- Holds the fixed half of a magnetic bearing in the middle of a vacuum pump's inlet, where gas must pass.
- Datum: a shoulder in the aluminium housing; positive away from the rotor.
- Housing bore 108 mm on the rotor side of the shoulder, 104 mm beyond. The inlet port cuts away 123° of the wall.
- The rotor's head, 23 mm across, turns up to −6.5 mm.
- Bearing carrier on the axis: a 12.97 mm pilot ending at −1.65 mm, then an M8 × 0.75 thread with a lock nut 13 mm across flats. It is adjusted lengthwise from the far side.
- Load: up to 63 N along the axis, where the magnets pull this part toward the rotor; 18 N across it in normal running, more in a shock.
- 1e-7 mbar, bake-out to 80 °C. The housing can be warmed for fitting.
- 600 a year.

Gas has to pass, so the part is a 30 mm hub on three arms only 8 mm wide. No screws or trapped gaps are wanted at 1e-7 mbar, so it is shrunk into the housing. The 0.09 mm of interference needs the housing 0.09 / (23e-6 × 108) = 36 °C warmer, plus some play. Aluminium 6061-T6 keeps that fit through bake-out, since it grows with the housing.

Each arm ends in a curved foot, 40° long, 8.5 mm high and 5 mm thick, which stops at the shoulder. The shoulder only sets the place: the magnets pull the part away from it, so the grip of the shrink fit carries that load. With one foot opposite the port, the other two bear on only about 18° each, because the port has removed the wall behind the rest.

The hub's face is dished 3 mm and stays 1 mm from the turning head. A 13 mm bore, 5 mm deep, centres the carrier ahead of 8 mm of thread. The blank is turned, then the openings are milled with 4.5 mm radii.

The model, in build123d:

```python
"""Spider. z = 0 is its face toward the rotor; the housing's shoulder, the brief's datum, is at z = 8.5 (FOOT_L)."""

from math import cos, hypot, radians, sin
from build123d import *

HALF = 75
SPIDER_D = 108
SPIDER_SHRINK = 0.09


def polar(r, angle):
    return r * cos(radians(angle)), r * sin(radians(angle))


FIXED_RING = (13, 7)
SPIDER_L, FOOT_L, FOOT_BORE, FOOT_ARC, ARM_W, ARM_R, SPIDER_HUB = 16, 8.5, 98, 40, 8, 4.5, 30
DISH = 3
PILOT_L = 5
CARRIER_THREAD = 8
SPIDER_OUT = [(SPIDER_D + SPIDER_SHRINK, 0), (SPIDER_D + SPIDER_SHRINK, FOOT_L, 0.5), (92, FOOT_L), (82, SPIDER_L)]
SPIDER_IN = [(50, 0), (42, DISH), (FIXED_RING[0], DISH), (FIXED_RING[0], DISH + PILOT_L), (CARRIER_THREAD, DISH + PILOT_L), (CARRIER_THREAD, SPIDER_L)]


def corners(outline):
    """An outline as (radius, z) points, with its chamfers cut."""
    points = []
    for k, (d, z, *size) in enumerate(outline):
        if not size:
            points.append((d / 2, z))
            continue
        for d1, z1, *_ in (outline[k - 1], outline[(k + 1) % len(outline)]):
            share = size[0] / hypot((d1 - d) / 2, z1 - z)
            points.append(((d + (d1 - d) * share) / 2, z + (z1 - z) * share))
    return points


def turned(outside, inside=None, grooves=()):
    """A body of revolution; grooves on its outside are (root diameter, from, to)."""
    inside = inside or [(0, outside[0][1]), (0, outside[-1][1])]
    with BuildPart() as body:
        with BuildSketch(Plane.XZ):
            Polygon(*corners(outside + inside[::-1]), align=None)
            for d, low, high in grooves:
                with Locations((d / 2, low)):
                    Rectangle(HALF, high - low, align=Align.MIN, mode=Mode.SUBTRACT)
        revolve(axis=Axis.Z)
    return body.part


def spider_plan():
    with BuildSketch() as plan:
        Circle(SPIDER_D / 2 + 1)
        Circle(FOOT_BORE / 2, mode=Mode.SUBTRACT)
        Circle(SPIDER_HUB / 2)
        with PolarLocations(0, 3):
            Rectangle(SPIDER_D / 2, ARM_W, align=(Align.MIN, Align.CENTER))
        fillet([v for wire in plan.face().inner_wires() for edge in wire.edges().filter_by(GeomType.LINE) for v in edge.vertices()], ARM_R)
        with PolarLocations(0, 3):
            Polygon(*[polar(r, FOOT_ARC / 2) for r in (SPIDER_HUB, SPIDER_D)], *[polar(r, 120 - FOOT_ARC / 2) for r in (SPIDER_D, SPIDER_HUB)], align=None, mode=Mode.SUBTRACT)
    return plan.sketch


with BuildPart() as spider:
    add(turned(SPIDER_OUT, SPIDER_IN))
    extrude(spider_plan(), amount=SPIDER_L, mode=Mode.INTERSECT)

result = spider.part
```
